Under a robot's shoulder motor, a bundle of cables and air tubes comes down out of the hollow shaft. It twists by ±152° above this point and must be held still below it. Measure in mm from the motor's end face, on its axis.

1. The end face has two M4 threads at x 29, y ±9. Four M3 screw heads, 5.5 across and 3 high, stand on it on a 76 circle at 45°.
2. The bundle is held by a clip whose feet lie in the plane x 12. Its M4 screws are at y ±21, 16 below the face; the clip is 12 long and 52 wide.
3. A circuit board with its parts lies below: stay within 22 of the face.
4. Allow a side pull of 50 N from the bundle.
5. Dry and indoors. 500 a year.

One bend joins the two planes, so this is an angle of 3 mm steel sheet, laser cut and bent with a 3 mm inside radius. The foot lies on the motor's face. The leg goes down with the side toward the bundle at x 12 and ends 22 mm below the face, level with the end of the clip.

I make it 52 mm wide, as wide as the clip's feet. At that width the foot would run into two of the M3 heads, so its corners are cut off by 14 mm, which clears them by 1.3 mm.

The clip's M4 threads are tapped straight into the sheet, so no nuts have to be held inside the base. A pull of 50 N at 16 mm bends the bracket with 0.8 N m, under 20 MPa even beside the foot's holes. The thickness is there for the threads.

CAD program (build123d, mm):

```python
"""Harness bracket, drawn upside down: z = 0 is the motor's end face, and z grows away from the motor."""

import math
from typing import NamedTuple
from build123d import *

DOWN = (0, 0, -1)
FORE = (1, 0, 0)
PITCH = {3: 0.5, 4: 0.7, 5: 0.8, 6: 1.0, 10: 1.0, 12: 1.0, 20: 1.0}  # ISO 261: coarse up to M6, fine above
CLEARANCE = {3: 3.4, 4: 4.5, 5: 5.5, 6: 6.6}  # ISO 273 medium
DRILL_POINT = 140


class Holes(NamedTuple):
    """Holes of one size: their mouths, the way in, and the depth of the full diameter or of the thread."""
    at: list
    way: tuple
    d: float
    depth: float
    kind: str = "drilled"
    through: bool = True
    counterbore: tuple = (0, 0)
    sink: float = 0
    point: float = DRILL_POINT

    @property
    def core(self):
        return round(self.d - PITCH[self.d], 1) if self.kind == "tapped" else self.d

    @property
    def drilled(self):
        return self.depth + (0 if self.through else 3 * PITCH[self.d] if self.kind == "tapped" else 1 if self.kind == "reamed" else 0)


class Round(NamedTuple):
    """A corner of a profile that an arc leads to; a positive radius turns clockwise."""
    r: float
    z: float
    radius: float


def pairs(*spots):
    """Each place and its mirror image across the middle plane."""
    return [(x, side * y, z) for x, y, z in spots for side in (1, -1)]


def at_height(spots, z):
    return [(x, y, z) for x, y, _ in spots]


def tapped(at, way, d, depth, through=False):
    return Holes(at, way, d, depth, "tapped", through)


def slope(degrees):
    return math.tan(math.radians(degrees))


MOTOR_END = 107
REAR_FOOT_AT = pairs((29, 9, MOTOR_END))
SADDLE, SADDLE_SPAN = (12, 22, 24, 1.5, 52), 42  # length, inner width and height, thickness, width over the feet
BRACKET_T, BRACKET_FOOT, BRACKET_SADDLE_Z = 3, 36, 16  # thickness, end of the foot, height of the clip's screws; the bracket hangs under the shoulder motor and ends above the circuit parts
BRACKET_CORNER = 14  # cut off its foot, to clear the M3 heads on the motor's face
BRACKET_HOLES = Holes(at_height(REAR_FOOT_AT, BRACKET_T), DOWN, CLEARANCE[4], BRACKET_T)
BRACKET_SCREWS = tapped(pairs((SADDLE[2] / 2, SADDLE_SPAN / 2, BRACKET_SADDLE_Z)), FORE, 4, BRACKET_T, True)


def chamfered(profile):
    """A profile's corners (r, z); one with a third size is cut off by so much."""
    out = []
    for before, corner, after in zip(profile[-1:] + profile, profile, profile[1:] + profile[:1]):
        if len(corner) == 3 and not isinstance(corner, Round):
            here = Vector(*corner[:2])
            out += [tuple(here + (Vector(*other[:2]) - here).normalized() * corner[2])[:2] for other in (before, after)]
        else:
            out.append(corner)
    return out


def revolved(profile):
    corners = chamfered(profile)
    with BuildPart() as part:
        with BuildSketch(Plane.XZ):
            with BuildLine():
                for a, b in zip(corners[-1:] + corners, corners):
                    if isinstance(b, Round):
                        RadiusArc(a[:2], b[:2], b.radius)
                    elif math.dist(a[:2], b[:2]) > 1e-6:
                        Line(a[:2], b[:2])
            make_face()
        revolve(axis=Axis.Z)
    return part.part


def drill(*sets):
    """Cuts sets of holes into the part that is being built."""
    for holes in sets:
        wide, deep = holes.counterbore
        r, core, end = holes.d / 2, holes.core / 2, holes.drilled
        entry = [(wide / 2, 0), (wide / 2, deep), (r, deep)] if wide else [(holes.sink / 2, 0), (r, holes.sink / 2 - r)] if holes.sink else [(r, 0)]
        floor = [(r, end), (0, end)] if holes.through else [(r, holes.depth), (core, holes.depth), (core, end), (0, end + core / slope(holes.point / 2))]
        tool = revolved([(0, 0), *entry, *floor])
        add([Location(Plane(p, z_dir=holes.way)) * tool for p in holes.at], mode=Mode.SUBTRACT)


def strip(line, thickness, radius):
    """The section of a bent sheet whose middle follows the line."""
    with BuildSketch() as sketch:
        with BuildLine():
            FilletPolyline(*line, radius=radius + thickness / 2)
        trace(line_width=thickness)
    return sketch.sketch


def bracket_line():
    leg = (SADDLE[2] + BRACKET_T) / 2
    return [(BRACKET_FOOT, BRACKET_T / 2), (leg, BRACKET_T / 2), (leg, BRACKET_SADDLE_Z + SADDLE[0] / 2)]


with BuildPart() as part:
    extrude(Plane.XZ * strip(bracket_line(), BRACKET_T, BRACKET_T), SADDLE[4] / 2, both=True)
    chamfer(part.edges().filter_by(Axis.Z).group_by(Axis.X)[-1], BRACKET_CORNER)
    drill(BRACKET_HOLES, BRACKET_SCREWS)

result = part.part
```
